- Purpose: hold the glass of an underwater lamp on its seal, and let it be changed by hand.
- Glass: a toughened disc, 28 mm across and 4 thick. Datum is its rear face.
- Seal: an O-ring 24 x 1.5 in a step 1.2 mm deep, directly behind the glass.
- Lamp body: aluminium, male thread M30 x 1 from 1.2 to 7 mm behind the datum. A 33 mm shoulder follows at 9.5 mm.
- Light: 1,000 lumens from a 21 mm reflector just behind the glass, not to be clipped.
- Pressure: 10 bar from outside, which pushes the glass onto the seal. At the surface only this part holds it.
- Surroundings: sea water, sun, knocks against walls.
- Quantity: 60 a year.

Depth helps the seal, so this ring only has to squeeze the O-ring at the surface. A screwed ring does that evenly and needs no small screws. I turn it from 6061-T6, like metal on like metal in salt water, and anodise it.

It is 33 mm outside, flush with the body's shoulder, and 14 mm long. A 2 mm lip in front leaves 25 mm clear, wider than the reflector, and covers 1.5 mm of the glass's edge. The mouth flares by 1.2 mm for the outer rays. The pocket is 28.4 mm wide, so the glass drops in without binding.

Behind it comes the M30 x 1 thread, with a 1.5 mm wall outside it, or 1 mm under the grooves of the knurl. The ring ends 1.5 mm short of the body's shoulder. If it met the shoulder first, the glass could stay loose.

It is knurled while the bar is solid, bored and threaded from the back, then turned round onto a threaded stub, so that no jaw marks the knurl, faced and chamfered.

Wet fingers slip on a plain 33 mm ring, and the glass has to be changed by hand. So the ring has a straight knurl of 1 mm pitch, 0.5 mm deep, round its rear 10 mm. The knurl is cut, not rolled, which would raise the ring above the body's shoulder.

CAD program (build123d, mm):

```python
"""Lamp bezel."""

import math
from build123d import *

LAMP_HEAD_D = 33
LAMP_THREAD = 30
LAMP_GLASS = (28, 4)
LAMP_LIP = 2
LAMP_CLEAR = 25
LAMP_BEZEL_L = 14
LAMP_KNURL = (102, 0.5, 10)  # grooves, at 1 mm pitch; their depth, and their length from the rear


def outline(corners):
    """A face from corners (x, y) or (x, y, radius)."""
    runs = []
    for before, corner, after in zip(corners[-1:] + corners[:-1], corners, corners[1:] + corners[:1]):
        p = Vector(*corner[:2])
        if len(corner) == 2:
            runs.append([p])
            continue
        a, b = ((Vector(*q[:2]) - p).normalized() for q in (before, after))
        half, r = math.acos(a.dot(b)) / 2, corner[2]
        runs.append([p + a * (r / math.tan(half)), p + (a + b).normalized() * (r / math.sin(half) - r), p + b * (r / math.tan(half))])
    edges = []
    for run, following in zip(runs, runs[1:] + runs[:1]):
        edges += [Edge.make_three_point_arc(*run)] if len(run) == 3 else []
        edges.append(Edge.make_line(run[-1], following[0]))
    return Face(Wire(edges))


def turned(profile, mode=Mode.ADD, plane=Plane.XZ):
    """Revolves corners (r, z) about z."""
    revolve(plane * outline(list(profile)), Axis(plane.origin, plane.y_dir), mode=mode)


def ring_nut(d, length, thread, floor, glass, lip, clear, rim, mouth):
    """Corners (r, z) of a ring whose lip presses a glass on its seal; its front is z = 0."""
    r, pocket = d / 2, glass / 2 + 0.2
    return [(clear / 2 + mouth, 0), (r - rim, 0), (r, -rim), (r, -length), (thread / 2, -length), (thread / 2, -floor), (pocket, -floor), (pocket, -lip), (clear / 2, -lip), (clear / 2, -mouth)]


LAMP_BEZEL = ring_nut(LAMP_HEAD_D, LAMP_BEZEL_L, LAMP_THREAD, 4.5, LAMP_GLASS[0], LAMP_LIP, LAMP_CLEAR, rim=0.6, mouth=1.2)

with BuildPart() as bezel:
    turned(LAMP_BEZEL)
    grooves, deep, length = LAMP_KNURL
    with BuildSketch(Plane.XY.offset(-LAMP_BEZEL_L)):
        with PolarLocations(LAMP_HEAD_D / 2, grooves):
            Rectangle(deep * math.sqrt(2), deep * math.sqrt(2), rotation=45)  # its inner corner cuts a groove of 90 degrees
    extrude(amount=length, mode=Mode.SUBTRACT)

result = bezel.part
```
